- Core of a corner buffer on a rail-bound pallet shuttle. It holds a rubber bullet out in front of a steel block.
- Block: 20 thick, with an M10 thread right through.
- Bullet: 40 diameter, 41 long, its back 25 in front of the block. The rubber is moulded and bonded onto the stud, and must keep enough depth ahead of it to give.
- Meeting a lane's end stop pushes straight in with up to 3 kN. Nothing pulls it in use, but people will tug at it.
- A worn buffer is unscrewed and replaced with its stud.
- 800 a year.

The push should not pass through the thread. I give the stud a 16 mm stem whose shoulder seats on the block round the M10: 3 kN on that ring is about 25 MPa, and the thread only clamps. It is 18 long in the 20 mm block, with a 3 mm relief of 7.8 at the shoulder, so that the shoulder seats fully.

The stem bridges the 25 mm to the rubber and goes 18 further in, which leaves 23 of rubber ahead to give. A groove in that end, 6 wide and 12 in diameter, lets the rubber lock in, so a tug isn't left to the bond alone.

Every surface but two flats is round and the stress is low, so free-cutting steel suits. The stud is turned, grooved, threaded and parted off from bar in one set-up, then blackened.

A fully round stem gives a spanner no hold: the stud can then be tightened on its shoulder, or later broken loose from its threadlocker, only by twisting the rubber and its bond. So the bare stem has two flats, 13 across and 10 long, that start 8 from the shoulder and so leave its ring whole. They are milled before the blackening.

CAD program (CadQuery, mm):

```python
"""Buffer stud."""

import cadquery as cq

STEM_D = 16
STEM_L = 25
STEM_IN = 18
STEM_THREAD_L = 18
STEM_RELIEF = 3
STEM_RELIEF_D = 7.8
STEM_FLATS = 13  # across, for a spanner
STEM_FLATS_L = 10
STEM_FLATS_AT = 8  # from the shoulder, whose ring stays whole


def half_section(*corners):
    """Corners (radius, z) of a turned piece, to be revolved about z."""
    return cq.Workplane("XZ").polyline(corners).close()


def stud_head():
    """The end of a buffer stud that the rubber grips, (radius, z) from the stem's foot."""
    r = STEM_D / 2
    return [
        (r, STEM_L + 5),
        (r - 2, STEM_L + 5),
        (r - 2, STEM_L + 11),
        (r, STEM_L + 11),
        (r, STEM_L + STEM_IN),
        (0, STEM_L + STEM_IN),
    ]


# thread and head
stud = half_section(
    (0, -STEM_THREAD_L),
    (4, -STEM_THREAD_L),
    (5, 1 - STEM_THREAD_L),
    (5, -STEM_RELIEF),
    (STEM_RELIEF_D / 2, -STEM_RELIEF),
    (STEM_RELIEF_D / 2, 0),
    (STEM_D / 2, 0),
    *stud_head(),
).revolve(360, (0, 0), (0, 1))

# spanner flats
flats = (
    cq.Workplane("XY", origin=(0, 0, STEM_FLATS_AT))
    .pushPoints([(side * (STEM_FLATS + STEM_D) / 2, 0) for side in (1, -1)])
    .box(STEM_D, STEM_D, STEM_FLATS_L, centered=(True, True, False))
)

result = stud.cut(flats)
```
